The motor that swings a robot arm round needs a pinion on its shaft. It drives a gear of 87 teeth, module 2.5, 25 mm wide, on centres of 140 mm. Measured down from the motor's mounting face, that gear lies from 29 to 54 mm. The shaft is 32 mm thick from a shoulder at 6 mm to its end at 42 mm, with a 10 mm key and an M8 thread in the end for a 40 mm washer, 4 mm thick. Motor and pinion go in together through a 100 mm bore. Torque is 18 N m rated and 54 at peak, at up to 3,450 rpm in grease. 300 a year.

Centres of 140 mm at module 2.5 leave 25 teeth for the pinion, 67.5 mm over the tips, which passes the 100 mm bore. The teeth are 27 mm wide, 1 mm more than the mating gear at each end, so small errors in height don't cost contact.

At peak the tooth force is 54 / 0.03125 = 1,730 N and the contact pressure, before load factors, about 560 MPa. Tempered 42CrMo4 at 300 HB bears that. The teeth can then be hobbed last, true to the ground bore, with no hardening afterwards to distort them.

A 50 mm hub reaches up to the shaft's shoulder. The bore ends 1 mm past the shaft, so the washer clamps the pinion. Below it a 42 mm recess, 12 mm deep, takes washer and screw head flush.

The part in FreeCAD (millimetres):

```python
"""Swivel pinion."""

import math
import FreeCAD as App
import Part
from FreeCAD import Vector

EDGE = 0.5  # chamfer on turned edges
KEYWAY = (10, 3.3)  # DIN 6885: width, depth in hub
END, SHOULDER, REACH = 32, 6, 42  # the motor's shaft end
MODULE, TEETH, WIDTH = 2.5, 25, 27
BACKLASH = 0.2
MOTOR_PAD = 306
CENTRE_GEAR_Z = 252
SWIVEL_PINION_END = CENTRE_GEAR_Z - MOTOR_PAD - 1


def polar(r, angle, z):
    return Vector(r * math.cos(math.radians(angle)), r * math.sin(math.radians(angle)), z)


def half_tooth(r, module, teeth):
    """Half the angle, in degrees, that an involute tooth of 20 degrees fills at radius r."""
    pitch = module * teeth / 2
    base = pitch * math.cos(math.radians(20))

    def involute(a):
        return math.tan(a) - a

    return math.degrees((math.pi * module - BACKLASH) / 4 / pitch
                        + involute(math.radians(20)) - involute(math.acos(base / max(r, base))))


def toothed(m, n, z):
    """A spur gear's outline, with a tooth on +x."""
    root, tip = m * (n - 2.5) / 2, m * (n + 2) / 2
    foot = m * n / 2 * math.cos(math.radians(20))
    edges = []
    for k in range(n):
        def at(r, s, k=k):
            return polar(r, k * 360 / n + s * half_tooth(r, m, n), z)

        flanks = []
        for s in (-1, 1):
            curve = Part.BSplineCurve()
            curve.interpolate([at(foot + (tip - foot) * t * t, s) for t in (0, 0.25, 0.5, 0.75, 1)])
            flanks.append(curve.toShape())
        edges += [
            Part.LineSegment(at(root, -1), at(foot, -1)).toShape(),
            flanks[0],
            Part.Arc(at(tip, -1), at(tip, 0), at(tip, 1)).toShape(),
            flanks[1],
            Part.LineSegment(at(foot, 1), at(root, 1)).toShape(),
            Part.Arc(at(root, 1), at(root, 0, k + 0.5), at(root, -1, k + 1)).toShape(),
        ]
    return Part.Face(Part.Wire(edges))


start, end = SWIVEL_PINION_END, -SHOULDER
step = -REACH - 1
tip = MODULE * (TEETH + 2) / 2
hub, relief, bore = 50 / 2, 42 / 2, (END + 0.02) / 2

# The half section of the turned piece, larger than the teeth
outline = [
    (relief + EDGE, start), (tip + 2, start), (tip + 2, start + WIDTH), (hub, start + WIDTH),
    (hub, end - EDGE), (hub - EDGE, end), (bore + EDGE, end), (bore, end - EDGE),
    (bore, step + EDGE), (bore + EDGE, step), (relief, step), (relief, start + EDGE),
]
points = [Vector(r, 0, z) for r, z in outline]
blank = Part.Face(Part.makePolygon(points + points[:1])).revolve(Vector(0, 0, 0), Vector(0, 0, 1), 360)

length = end - start + 2
gear = toothed(MODULE, TEETH, start - 1).extrude(Vector(0, 0, length)).common(blank)

# The slot in the hub, on its +x side
w, depth = KEYWAY
keyway = Part.makeBox(bore + depth, w, length, Vector(0, -w / 2, start - 1))

result = gear.cut(keyway)
Part.show(result)
```
